A ring core of annealed steel strip, 117.5 mm bore, 124 mm outside and 20 mm wide, must be boxed before 400 turns of 1.4 mm enamelled wire are wound tightly round it in two layers. Strain in the steel would spoil the accuracy of the current transformer it belongs to. Two of these parts meet at the core's mid-plane and enclose it, so 40,000 are needed a year. Measured from the ring's axis and that mid-plane, the closed box must stay outside a 114.5 mm bore, inside 127.5 mm and within 12 mm to each side, to leave room for the winding and for the foam pads between its faces and the case. The winding may run at up to 120 °C.

The wire's pull must end in the box, not in the steel, and the wire must not be bent sharply. Each cup is a ring-shaped trough of heat-stabilised PA6, injection moulded, since a thin closed ring with a groove suits a simple two-part tool.

The groove is 3.75 mm wide at the rim for a core 3.25 mm thick, and 10.1 mm deep for half of its 20 mm width. Draft of 0.7 degrees still leaves over 0.1 mm a side at the bottom. The side walls are 0.8 mm, which gives a box of 115.4 mm bore and 126.1 mm outside.

The outer corners have a 2 mm radius, more than the wire's diameter. The floor is 1.5 mm thick for two reasons: it leads the melt round the thin ring, and it leaves about 0.7 mm of plastic behind the radius. A 0.8 mm floor would leave only about 0.3 mm there.

CAD program (build123d, mm):

```python
"""Core cup."""

from build123d import *

BORE_DRAFT = 0.7
CORE_ID, CORE_OD, CORE_W = 117.5, 124, 20
CORE_R = (CORE_ID + CORE_OD) / 4
GROOVE_W, GROOVE_H = (CORE_OD - CORE_ID) / 2 + 0.5, CORE_W / 2 + 0.1
CUP_WALL, CUP_FLOOR, CUP_R = 0.8, 1.5, 2  # the corner radius is more than the wire's diameter
CUP_W, CUP_H = GROOVE_W + 2 * CUP_WALL, GROOVE_H + CUP_FLOOR


def cup_outside():
    """A core cup before it is hollowed; its rim lies on z = 0."""
    with BuildPart() as body:
        with BuildSketch(Plane.XZ) as section, Locations((CORE_R, 0)):
            Trapezoid(CUP_W, CUP_H, 90 - BORE_DRAFT, align=(Align.CENTER, Align.MIN))
            fillet(section.vertices().group_by(Axis.Y)[-1], CUP_R)
        revolve(axis=Axis.Z)
    return body.part


# Two cups, rim to rim, box the core: they take the pull of the wire and give it round corners
with BuildPart() as cup:
    add(cup_outside())
    with BuildSketch(Plane.XZ), Locations((CORE_R, 0)):
        Trapezoid(GROOVE_W, GROOVE_H, 90 - BORE_DRAFT, align=(Align.CENTER, Align.MIN))
    revolve(axis=Axis.Z, mode=Mode.SUBTRACT)

result = cup.part
```
